Two hose fittings go in the floor of a chiller's HDPE reservoir, one to the pump and one for the return. I want a single design for both, 3,000 a year.

The floor is 4 mm thick with a 16 mm hole; the fitting enters from below, and the joint must stay tight for good. The hose is silicone, 12.7 mm bore, with a 6 mm wide ear clamp whose middle lies 8 mm from the hose's end. Coolant stands about 74 mm deep above the floor when full.

Flow is up to 13.2 L/min of water and glycol, -20 to +40 °C, at less than 1 bar. The passage must be 9 mm or more. The outlet must not suck air down in a vortex, the return must not spout upwards, and the reservoir should drain almost empty through the fitting.

A plain hole in the floor would invite both faults, the vortex and the fountain. So the fitting's head rises 17 mm above its flange into the reservoir and is shut on top; a 9 mm cross hole opens it at two sides. The two openings have 127 mm² against 71 mm² in the 9.5 mm bore, which slows the coolant from 3.1 to 1.7 m/s and sends it along the floor. The cross hole begins 0.25 mm above the floor, so little stays behind.

HDPE can be spin welded to the reservoir. The part is turned from bar and cross-drilled, with no mould needed.

The head is 15.8 mm across, to enter the hole with 0.2 mm of play. A flange 24 mm wide and 3 mm thick takes the weld. Below it a 22 mm tail has 15 mm of plain length for the clamp, and then a crest of 13.7 mm that holds the hose.

CAD program (OpenSCAD, mm):

```openscad
// Tank barb, drawn upside down: the floor's underside, where the flange is welded, lies on z = 0.
// The head points to -z, into the reservoir, and the tail to +z.

$fn = 96;

TANK_WALL = 4;
HOSE = 12.7;
BARB = 22;
BORE = 9.5;
FLANGE = 3;
DIFFUSER_D = 16;
DIFFUSER_H = 17;
DIFFUSER_RIM = 24;
DIFFUSER_Z = -TANK_WALL - BORE / 2;

// A hose tail from its root to its tip.
function barb_profile(hose = HOSE, length = BARB) =
    let (r = hose / 2)
    [[r, 0], [r, length - 7], [r + 0.5, length - 5.5], [r + 0.5, length - 4.5], [r - 0.3, length]];

head = DIFFUSER_D / 2 - 0.1;
cone = BORE / 2 * tan(31);

module fitting() {
    difference() {
        rotate_extrude()
            polygon([
                [0, -DIFFUSER_H],
                [head, -DIFFUSER_H],
                [head, 0],
                [DIFFUSER_RIM / 2, 0],
                [DIFFUSER_RIM / 2, FLANGE],
                for (p = barb_profile()) [p[0], p[1] + FLANGE],
                [BORE / 2, FLANGE + BARB],
                [BORE / 2, DIFFUSER_Z + 1],
                [0, DIFFUSER_Z + 1 - cone]
            ]);
        translate([0, 0, DIFFUSER_Z])
            rotate([0, 90, 0])
                cylinder(d = BORE - 0.5, h = 2 * DIFFUSER_D, center = true);
    }
}

fitting();
```
